The arm of a reception robot hangs on a short level shaft. This part holds the shaft's bearings on an upright bracket; one per shoulder, 200 a year.

Datum: the bracket's outer face on the shaft's axis, z outward.
- Bracket: 5 mm aluminium with a 26.2 mm hole on the axis and four M3 clearance holes on a 35 mm circle.
- Bearings: two sealed ball bearings 12 × 28 × 8, 2.4 kN static each, pressed on the shaft. The shaft's 16 mm shoulder reaches out to z = 2.
- Spacers: two loose tubes, each 24 mm long, keep the bearings apart: 27.8 × 18 mm between the outer rings, 17 × 12.5 mm between the inner ones.
- The arm's hub turns beyond z = 48.
- A motor gearbox stands 22 mm from the axis on one side.
- Someone may pull the arm outward with 100 N, 356 mm below the axis.
- The bearings must be replaceable.

The pull makes 100 × 0.356 = 35.6 N m, and the distance between the bearings decides what they feel. Side by side, 8 mm apart, they would take 4.5 kN each and fail. With 24 mm between them the centres are 32 mm apart and each sees 1.1 kN.

That makes the housing 46 mm long, 2 mm short of the hub. It is turned from 6061-T6. Both 28 mm seats are bored in one chucking, so they line up. A lip that ends at z = 2 holds the inner bearing, and a circlip groove at z = 42 the outer, so the set comes out again.

A 26 mm pilot centres it in the bracket. Four M3 threads, 8 mm deep, take about 500 N each at worst. The outside is 42 mm: it leaves 2 mm of metal on both sides of the threads and 1 mm to the gearbox.

The model, in build123d:

```python
"""Shoulder housing."""

import math
from build123d import *

def sin(angle):
    return math.sin(math.radians(angle))


def cos(angle):
    return math.cos(math.radians(angle))


def ring_of(diameter, count, start=0):
    return [(diameter / 2 * cos(start + 360 * k / count), diameter / 2 * sin(start + 360 * k / count)) for k in range(count)]


SHOULDER_BEARING, HOUSING_D, HOUSING_L, HOUSING_LIP, HOUSING_PILOT, HOUSING_PCD = (12, 28, 8), 42, 46, 2, 26, 35
BEARING_GAP = 24  # even 100 N at the finger tips, 475 mm below the axis, puts only 1.5 kN on a bearing, of 2.4
CLIP_Z = HOUSING_LIP + 2 * SHOULDER_BEARING[2] + BEARING_GAP
DOWN = (Align.CENTER, Align.CENTER, Align.MAX)
PITCH = {3: 0.5, 4: 0.7, 5: 0.8, 6: 1}  # ISO coarse threads


def bores(plane, points, diameter, depth):
    """Holes into the open part, from the plane against its normal."""
    with Locations(*[plane.location * Pos(*p, 1) for p in points]):
        Cylinder(diameter / 2, depth + 1, align=DOWN, mode=Mode.SUBTRACT)


def tapped(plane, points, size, depth):
    """Blind threads, with their core holes three pitches deeper."""
    bores(plane, points, size, depth)
    bores(plane, points, size - PITCH[size], depth + 3 * PITCH[size])


def turned(points):
    """An outline of (radius, z), revolved about z."""
    with BuildPart() as part:
        with BuildSketch(Plane.XZ):
            Polygon(*points, align=None)
        revolve(axis=Axis.Z)
    return part.part


HOUSING_HOLES = ring_of(HOUSING_PCD, 4, 45)
CLIP_28 = (29.4, 1.3)  # DIN 472 groove

seat, groove = SHOULDER_BEARING[1] / 2, CLIP_28[0] / 2
with BuildPart() as housing:
    add(turned([(11, -3), (HOUSING_PILOT / 2 - 0.5, -3), (HOUSING_PILOT / 2, -2.5), (HOUSING_PILOT / 2, 0), (HOUSING_D / 2, 0), (HOUSING_D / 2, HOUSING_L - 0.5), (HOUSING_D / 2 - 0.5, HOUSING_L),
                (seat + 0.5, HOUSING_L), (seat, HOUSING_L - 0.5), (seat, CLIP_Z + CLIP_28[1]), (groove, CLIP_Z + CLIP_28[1]), (groove, CLIP_Z), (seat, CLIP_Z), (seat, HOUSING_LIP), (11, HOUSING_LIP)]))
    tapped(Plane.XY.reverse(), HOUSING_HOLES, 3, 8)

result = housing.part
```
